- Grips an upright rod antenna and holds it against a bracket at the back of a mobile robot.
- Datum: the antenna's axis at mid-height of the bracket's arm.
- Antenna: glass-fibre tube, 18 mm diameter, reaching 668 above the datum; 0.38 kg with the amplifier screwed to its foot. It must not be crushed or scratched through.
- Bracket: flat upright face, 29 high, 8 thick, with two 4.5 mm holes 16 to either side of the axis. Screws come from the bracket's far side.
- Wind to 25 m/s, bumps of 2 g, rain.
- The antenna must come out without taking the bracket off.
- Quantity: 100 a year.

Wind is the main load. 390 Pa × 1.2 × 0.018 × 0.654 m is about 5.5 N, acting roughly 0.34 m up, so the clamp sees 1.9 N m. The screws sit at mid-height, 14 mm from the edge that the block rocks on, so they take about 140 N together, which two M4 screws hold easily.

It is a block of 46 × 27 × 28 mm milled from 6061 bar. The bore is 18.06, so it closes on the tube all round and does not pinch it. One 1.5 mm slit runs from the bore to one end. The screw on that side closes it, and the other holds the block to the bracket through solid metal.

The half next to the bracket has clearance holes and the far half is tapped, so no nuts are needed and the slit can close. Some 4.7 mm of metal stays between the bore and each screw hole.

CAD program (OpenSCAD, mm):

```openscad
// Mast clamp.

$fn = 96;
eps = 0.01;

CLEAR = 4.5; // M4
MAST_D = 18;
CLAMP = [46, 27, 28];
CLAMP_HOLES = 32;
CLAMP_SLIT = 1.5;

module rounded_rectangle(size, radius) {
    offset(r = radius)
        square([size[0] - 2 * radius, size[1] - 2 * radius], center = true);
}

// Screw holes, drilled from the +y face
module drill(d, depth) {
    for (s = [-1, 1])
        translate([s * CLAMP_HOLES / 2, CLAMP[1] / 2 + eps, 0])
            rotate([90, 0, 0])
                cylinder(d = d, h = depth + eps);
}

difference() {
    linear_extrude(CLAMP[2], center = true)
        rounded_rectangle([CLAMP[0], CLAMP[1]], 2);

    cylinder(r = MAST_D / 2 + 0.03, h = CLAMP[2] + 2 * eps, center = true);

    translate([-CLAMP[0], -CLAMP_SLIT / 2, -CLAMP[2]])
        cube([CLAMP[0], CLAMP_SLIT, 2 * CLAMP[2]]);

    drill(4, CLAMP[1] + eps);
    drill(CLEAR, CLAMP[1] / 2);
}
```
